Each leg of a survey tripod ends in a replaceable ground point. It is driven into soil by a boot with up to 800 N, and sometimes meets rock.

Datum: the lower face of the aluminium foot, 16 mm across, with an M8 thread 16 mm deep in its centre. The point must screw in tight and come out again after years in mud.

On floors a rubber cap goes over it. The cap's bore is 13.4 mm and stretches 0.6 mm. It has a bead inside, 14 mm below the datum, rounded to 1.5 mm and 0.7 mm high when fitted. From 16 mm down the cap bears on a cone at 22° to the axis. Its pocket ends 35 mm down, and the tip must not touch there. We need 4,500 a year.

Rock is the hard case. The tip is blunted to about 1.1 mm, and 800 N on that is nearly 900 MPa, so I choose C45 steel with an induction-hardened tip. The thread stays soft and tough. Plating keeps the rust off.

The shank is 14 mm across, to stretch the cap by its 0.6 mm. It runs 16 mm down and then tapers at 22° a side to a total of 32 mm, 3 mm short of the cap's floor. A groove 0.7 mm deep, 14 mm down, takes the bead.

Above is an M8 stud, 15 mm long, in the 16 mm thread. Its root is a rounded neck of 6.4 mm, which flares to 9.4 mm at the shoulder. That is 0.7 mm a side wider than the foot's M8 hole, which has no countersink, so as drawn the flare lands on the hole's edge and the shoulder can't pull up flat. I'm therefore asking the foot's designer for a 90° countersink, 9.8 mm across, which clears the flare by 0.2 mm a side. The hole must get it before the parts are made. The shoulder then seats on the foot and carries the boot's load, at about 10 MPa. A 4 mm cross hole, 6 mm below the shoulder, takes a bar to tighten it or free it from dried mud.

CAD program (CadQuery, mm):

```python
"""Point."""

from math import radians, sqrt, tan
import cadquery as cq

end_chamfer = 0.7
bead_at = 14
bead_depth = 0.7
point_d, point_shank, point_len, point_angle = 14, 16, 32, 22
point_thread = 8
point_stud = 15
neck_d = 6.4
neck_r = 1.5
tommy_d, tommy_at = 4, 6
point_tip = point_d - 2 * (point_len - point_shank) * tan(radians(point_angle))

r, neck = point_thread / 2, neck_d / 2 + neck_r
neck_top = neck_r + sqrt(neck_r**2 - (neck - r) ** 2)
bead_half = sqrt(neck_r**2 - (neck_r - bead_depth) ** 2)

point = (
    cq.Workplane("XZ")
    .moveTo(0, -point_len)
    .lineTo(point_tip / 2, -point_len)
    .lineTo(point_d / 2, -point_shank)
    # bead groove
    .lineTo(point_d / 2, -bead_at - bead_half)
    .threePointArc((point_d / 2 - bead_depth, -bead_at), (point_d / 2, -bead_at + bead_half))
    .lineTo(point_d / 2, 0)
    # neck under the thread; the foot's hole needs a 9.8 mm countersink to clear it
    .lineTo(neck, 0)
    .threePointArc((neck_d / 2, neck_r), (r, neck_top))
    .lineTo(r, point_stud - end_chamfer)
    .lineTo(r - end_chamfer, point_stud)
    .lineTo(0, point_stud)
    .close()
    .revolve(360, (0, 0, 0), (0, 1, 0))
)

# tommy bar hole
tommy = cq.Workplane("XZ").center(0, -tommy_at).circle(tommy_d / 2).extrude(point_d, both=True)

result = point.cut(tommy)
```
